- Three of these hold an inner plate behind the front plate of a sealed thruster housing; 60 a year.
- The plates' facing sides must stand 33 mm apart, since a slider travels between them.
- Front plate: aluminium, blind M4 threads with 8.5 mm of full thread.
- Inner plate: 5 mm thick, 4.5 mm holes. Behind it a further post follows on the same line. Its M4 stud comes through the plate and reaches 7 mm into this part.
- Load: two actuators on the inner plate push and pull with up to 230 N each. When both push together, one part takes 270 N.
- Dry air. The part is fitted from behind, with a spanner, before the inner plate goes on.

Each post must be a screw at one end and a nut at the other, so I turn it in one piece: a body 33 mm long and 8 mm across, with an M4 stud of 7 mm. The stud stays 1.5 mm short of the end of the blind thread, so the shoulder always seats.

A relief of 3.1 mm behind the stud's thread lets it run in fully. It is also the weakest section: 270 N on 7.5 mm² is 36 MPa. Tightening loads it further, so I choose 7075 over a softer aluminium.

The far end is tapped 11 mm deep, more than the next stud's 7 mm, so that stud can't bottom before the plate is tight.

Two flats, 7 mm apart and 4 mm long, sit at that far end, where a spanner reaches them from behind.

CAD program (CadQuery, mm):

```python
"""Standoff."""

import cadquery as cq

PITCHES = {3: 0.5, 4: 0.7, 5: 0.8, 6: 1.0, 8: 1.25}
post_d, post_flats, post_flats_l, post_thread_l, standoff_l, standoff_stud = 8, 7, 4, 11, 33, 7
thread_m, relief_d, relief_l = 4, 3.1, 1.2
edge = 0.3


def tapped(m, depth, z):
    """A blind thread from below, drilled three pitches deeper."""
    start = cq.Workplane("XY", origin=(0, 0, z))
    drill = start.circle((m - PITCHES[m]) / 2).extrude(depth + 3 * PITCHES[m])
    return start.circle(m / 2).extrude(depth).union(drill)


def across_flats(width, z0, z1, reach=30):
    """The cutter for two flats, square to Y."""
    return (
        cq.Workplane("XY", origin=(0, 0, z0))
        .pushPoints([(0, (width + reach) / 2), (0, -(width + reach) / 2)])
        .rect(2 * reach, reach)
        .extrude(z1 - z0)
    )


def stud(length):
    """An M4 stud with its relief, which ends against a shoulder at z = 0."""
    thread = (
        cq.Workplane("XY", origin=(0, 0, relief_l))
        .circle(thread_m / 2)
        .extrude(length - relief_l)
        .edges("%CIRCLE")
        .chamfer(edge)
    )
    return cq.Workplane("XY").circle(relief_d / 2).extrude(relief_l).union(thread)


def make_post(length, stud_length):
    return (
        cq.Workplane("XY")
        .circle(post_d / 2)
        .extrude(-length)
        .edges("%CIRCLE")
        .chamfer(edge)
        .union(stud(stud_length))
        .cut(tapped(thread_m, post_thread_l, -length))
        .cut(across_flats(post_flats, -length, post_flats_l - length))
    )


standoff_size = (standoff_l, standoff_stud)

result = make_post(*standoff_size)
```
